Two boxes of sorted rollers stand side by side under a deck. This piece keeps the two streams apart and is the stop against which both boxes are pushed.

Datum: x along the boxes, z up from the tray's top face; mm.

- The tray is 3.04 thick and flat from x = 75 to 445 along this line. The space beneath it is open there.
- The deck's underside is at z = 291.96; it is 6.35 thick, and nothing may stand above it.
- Both sheets have slots of 30.3 x 6.65, centred on x = 210 and 400.
- Boxes are 170 high. A full one of 25 kg is pushed against the piece with up to 100 N, at about z = 163.
- It goes in from above, before the deck is laid, and must come out again.
- Twelve a year, in oily dust.

With slots above and below, the wall can be held by shape alone. It is one flat laser cutting in 6.35 mm aluminium 5052, left bare, with two 30 mm tabs on each long edge. There are no folds, screws or welds.

The body is 291.66 mm high, so the deck lies on its rails and not on the wall; 0.3 mm stays free. The upper tabs end 0.3 mm below the deck's top face. The body runs from x = 78 to 440 and stays on the flat of the tray.

Held at top and bottom, the wall sees a bending moment of 100 x 163 x 129 / 292 = 7,200 Nmm. Spread over its length that is about 3 MPa, so a shoved box does it no harm. Rounded tab corners help the deck find its slots.

The part in FreeCAD (millimetres):

```python
"""Divider. Parts the two boxes from tray to deck, and is the stop for both; its tabs stand in their slots.

Drawn lying flat: Y is the height above the tray's top face, and Z runs through the thickness."""

import FreeCAD as App
import Part
from FreeCAD import Vector

bar = 60
base_z = 110
deck_z = 525
kick_z = base_z + 2 * bar
stout = 3.04
plate_t = 6.35
divider_x, divider_tabs, tab_w, tab_play = (78, 440), (210, 400), 30, 0.3


def flat_piece(x0, y0, x1, y1, t, r):
    """A plate on XY, with its corners rounded to r."""
    plate = Part.makeBox(x1 - x0, y1 - y0, t, Vector(x0, y0, 0))
    corners = [e for e in plate.Edges if abs(e.CenterOfMass.z - t / 2) < 1e-6]
    return plate.makeFillet(r, corners)


h = deck_z - kick_z - stout - tab_play
wall = flat_piece(divider_x[0], 0, divider_x[1], h, plate_t, 3)
tabs = [flat_piece(x - tab_w / 2, -plate_t, x + tab_w / 2, h + plate_t, plate_t, 1.5)
        for x in divider_tabs]

result = wall.multiFuse(tabs).removeSplitter()
Part.show(result)
```
